- Closes the top of a robot's body between its two upward-opening side doors.
- Datum: the robot's middle; x along it, y across, z from the road.
- It rests on two aluminium ridges, 7.9 mm wide, at y = ±58. Their tops are at about z = 1020 in the middle and 1014 at x = ±240. A 2 mm bed of soft adhesive goes between.
- The neighbouring roofs start at x = ±243, with their outside 5 mm above the ridges' line. Under each joint, from x = ±239 to ±247, a hoop level with the ridges carries a sponge seal, 3 mm thick and squeezed to 2.
- Each door's top edge is at y = ±139. A rubber safety edge about 35 mm wide lies inside it, after a 6 mm gap. Its foot reaches in to y = ±84, 2 mm above the ridges' line.
- Rain, sun, and a hand leaning on it.
- 10 a year; moulds are too dear.

The strip is a shallow shell, so it is formed from ASA sheet over a plain plug and painted white. It rises only about 6 mm along its length and 1 mm across, and comes off the plug easily.

Its thickness follows from the neighbours. Their outside is 5 mm above the ridges, the adhesive takes 2 mm, and 3 mm are left for the sheet.

It is 484 mm long, which leaves 1 mm to the roof at each end. The last 3 mm of each end press on the hoop's sponge, which stops the rain that enters this gap. The width of 196 mm ends at y = ±98, where the rubber edges begin. Beyond each ridge 36 mm of sheet reach out, of which the last 14 mm lie on the rubber edge's foot, so a leaning hand is borne on both sides. There are no holes, so the adhesive alone holds the strip and no screw lets rain in.

The model, in build123d:

```python
"""Roof strip."""

import math
from functools import cache
from build123d import *

PANEL_WALL = 3
BED = 2
BODY = (
    (-570, 438, 262, 719, 983, 3.15, 3.05),
    (-480, 447, 222, 720, 994, 3.05, 2.6),
    (-380, 453, 207, 720, 1004, 3, 2.5),
    (-260, 457, 204, 720, 1013, 3, 2.5),
    (-130, 460, 204, 720, 1018, 3, 2.5),
    (0, 461, 204, 720, 1020, 3, 2.5),
    (130, 460, 204, 720, 1018, 3, 2.5),
    (260, 457, 204, 720, 1013, 3, 2.5),
    (380, 453, 207, 720, 1004, 3, 2.5),
    (480, 447, 222, 720, 994, 3.05, 2.6),
    (570, 438, 262, 719, 983, 3.15, 3.05),
    (650, 427, 314, 716, 970, 3.3, 3.7),
    (712, 415, 356, 713, 957, 3.5, 4.3),
    (758, 403, 388, 710, 946, 3.7, 4.8),
    (790, 391, 422, 708, 938, 3.9, 5),
    (811, 379, 460, 708, 932, 4, 5.2),
    (823, 366, 500, 708, 925, 4.1, 5.4),
    (827, 353, 534, 707, 917, 4.1, 5.8),  # crest of the rim round a window in the robot's end
    (824, 341, 560, 706, 909, 4, 6.6),
    (816, 332, 576, 704, 902, 3.8, 7.4),
    (809, 328, 582, 703, 899, 3.75, 7.7),
    (803, 325, 586, 702, 897, 3.7, 8),  # floor of that window's recess
)
RING_POINTS = 64
SECTION_X = 243
SEAM_GAP = 2
ROOF_Y = 98  # leaves a finger's 25 to a door's top edge all through its swing
FAR = 2000


def ring(x, half, low, mid, high, n_top, n_low, count=RING_POINTS):
    """Points round one row, from the middle of its underside."""
    points = []
    for k in range(count):
        across, up = math.sin(math.tau * k / count), -math.cos(math.tau * k / count)
        n, reach = (n_top, high - mid) if up >= 0 else (n_low, mid - low)
        r = (abs(across) ** n + abs(up) ** n) ** (-1 / n)
        points.append(Vector(x, half * r * across, mid + reach * r * up))
    return points


def closed_spline(points, joints=(11, 27, 37, 53)):
    """A smooth closed curve through the points of a ring, as two flanks, a roof and a floor."""
    at = lambda k: points[k % len(points)]
    way = lambda k: (at(k + 1) - at(k - 1)) * (2 / 3) - (at(k + 2) - at(k - 2)) / 12
    spans = zip(joints, (*joints[1:], joints[0] + len(points)))
    return Wire([Edge.make_spline([at(k) for k in range(a, b + 1)], [way(a), way(b)], parameters=list(range(b - a + 1)), scale=False) for a, b in spans])


@cache
def skin(rows, grow=0):
    """The solid lofted through rows, with its surface moved outward by grow."""
    rings, wires = [ring(*row) for row in rows], []
    for i, points in enumerate(rings):
        moved = []
        for k, point in enumerate(points):
            round_it = (points[(k + 1) % len(points)] - points[k - 1]).normalized()
            before, after = point - rings[max(i - 1, 0)][k], rings[min(i + 1, len(rows) - 1)][k] - point
            normal = round_it.cross(before * after.length**2 + after * before.length**2 if 0 < i < len(rows) - 1 else before + after).normalized()
            if i in (0, len(rows) - 1):  # the end rows stay flat
                step = grow * (i > 0)
                across = Vector(0, normal.Y, normal.Z)
                moved.append(point + Vector(step, 0, 0) + across * ((grow - step * normal.X) / across.length**2))
            else:
                moved.append(point + normal * grow)
        wires.append(closed_spline(moved))
    return Solid.make_loft(wires)


def shell(rows, inner, outer, room):
    """The wall between two offsets of a skin, as far as it lies in room."""
    return (skin(rows, outer) & room) - skin(rows, inner)


def panel(room):
    """A white panel: its underside lies a bed of adhesive above the body's surface, which the ridges' tops follow."""
    return shell(BODY, BED, BED + PANEL_WALL, room)


def room(x0, x1, y0, y1, z0, z1):
    return Solid.make_box(x1 - x0, y1 - y0, z1 - z0, Plane((x0, y0, z0)))


result = panel(room(SEAM_GAP / 2 - SECTION_X, SECTION_X - SEAM_GAP / 2, -ROOF_Y, ROOF_Y, 900, FAR))
```
